A load port's door is hollow at the back and holds the drive that turns the pod's keys. We need a cover that keeps its wear dust away from open wafers and comes off for service.

Measure from the door's lower edge and its middle line. The door is 365 wide and 307 high with 14 mm corner radii, and it passes an opening with only 2 mm to spare all round. The hollow is 341 wide and runs from 30 to 295. The arm that carries the door lies on the same rear face, up to height 23. The door has M3 threads at ±176.5, heights 48 and 278.

The door is raised and lowered for every pod, so weight counts. No load but its own. Filtered air, wiped with alcohol; 120 a year.

A flat plate is enough, since everything it covers stays below the door's rear face. I cut it by laser from 1.5 mm 5052 aluminium. At 364 × 281.5 mm it weighs about 0.4 kg, where steel would weigh 1.2. It is left bare, and can be wiped with alcohol.

The outline follows the door, 0.5 mm inside its edge at the sides and top, with the same 14 mm corners, so it never becomes the widest thing in the opening. Its lower edge is at 25. That clears the arm by 2 mm and still laps the hollow by 5. The other edges lap by 11.5.

Four 3.4 mm holes take the M3 screws. Four are few for this perimeter, but the plate carries nothing and has no pressure to seal, and it comes off quickly.

The part in CadQuery (millimetres):

```python
"""Door cover.

x = 0 is the front face of the closed door, y = 0 its middle line and z = 0 the floor; the door's lower edge is at z = 913.
"""

import cadquery as cq

SHEET = 1.5
LOAD_PLANE = 900
DOOR_WIDE = 365
DOOR_HIGH = 307
DOOR_CORNER = 14
DOOR_MID = LOAD_PLANE + 166.5
DOOR_Z = (DOOR_MID - DOOR_HIGH / 2, DOOR_MID + DOOR_HIGH / 2)
DOOR_DEEP = 35


def mid(span):
    return (span[0] + span[1]) / 2


def size(span):
    return span[1] - span[0]


def about(middle, length):
    return middle - length / 2, middle + length / 2


def grid(us, vs):
    return [(u, v) for u in us for v in vs]


CLEARANCE = {3: 3.4}

DOOR_COVER_SCREWS = grid(about(0, DOOR_WIDE - 12), about(1076, 230))

level = (-DOOR_DEEP - SHEET, -DOOR_DEEP)
high = (DOOR_Z[0] + 25, DOOR_Z[1] - 0.5)

result = (
    cq.Workplane("YZ", origin=(level[0], 0, 0))
    .center(0, mid(high))
    .rect(DOOR_WIDE - 1, size(high))
    .extrude(size(level))
    .edges("|X")
    .fillet(DOOR_CORNER)
    .faces(">X")
    .workplane(origin=(0, 0, 0))
    .pushPoints(DOOR_COVER_SCREWS)
    .hole(CLEARANCE[3])
)
```
